- Job: the shut lid of a laptop rests on two of these; they keep the latch from rattling.
- Seat in the lid: a pocket 14.6 x 8.2 mm with 2.4 mm corners, 1 mm deep.
- Opposite it, the base has a recess 16 x 9.5 mm at its mouth. Its floor is 4.0 mm from the lid's face when shut.
- The latch has 0.2 mm of play, which the pads must take up.
- Shutting the lid by hand should need no more than about 20 N on each pad.
- Thousands of closings, hot vans, skin grease.
- Quantity: 120,000 a year.

To take up 0.2 mm of play the pad must still be squeezed once the latch has settled, so it stands 0.5 mm higher than the space. That makes it 5.5 mm high: 1 mm in its pocket, 4 mm of gap and 0.5 mm of squeeze.

It is moulded in silicone of 40 Shore A, the rubber of keypads, which stands heat and recovers after long squeezing. EPDM does so too, but it swells and softens in skin grease, and the recess that the pad is pressed into lies where the user's palms rest. The pad is glued in with a silicone adhesive, as others hardly stick to this rubber. A hollow of 9.6 x 3.2 mm, 3 mm deep and open toward the lid, softens it and evens the walls. With a modulus of about 1.7 MPa, 0.5 mm then takes roughly 15 N. The hollow is hidden once the pad is glued in.

The sides lean 2 degrees and the top edge is rounded by 1 mm, so the pad finds its recess with about 0.7 mm to spare on each side.

The model, in CadQuery:

```python
"""Rest pad. Silicone of 40 Shore A, glued in with a silicone adhesive. Shutting squeezes it, so that it keeps the latch tight and lifts the lid when this is freed."""

import cadquery as cq

PALM = 32
RECESS_DEEP = 2
AXIS_Z = 40
FACE = 6
REST = (14.6, 8.2)
REST_SUNK = 1
REST_SQUEEZE = 0.5


def rounded_rect(w, d, r):
    return cq.Sketch().rect(w, d).vertices().fillet(r)


high = REST_SUNK + AXIS_Z - FACE - PALM + RECESS_DEEP + REST_SQUEEZE
pocket = cq.Workplane("XY").placeSketch(rounded_rect(REST[0] - 5, REST[1] - 5, 1)).extrude(high - 2.5)

result = (
    cq.Workplane("XY")
    .placeSketch(rounded_rect(*REST, 2.4))
    .extrude(high, taper=2)
    .faces(">Z")
    .edges()
    .fillet(1)
    .cut(pocket)
)
```
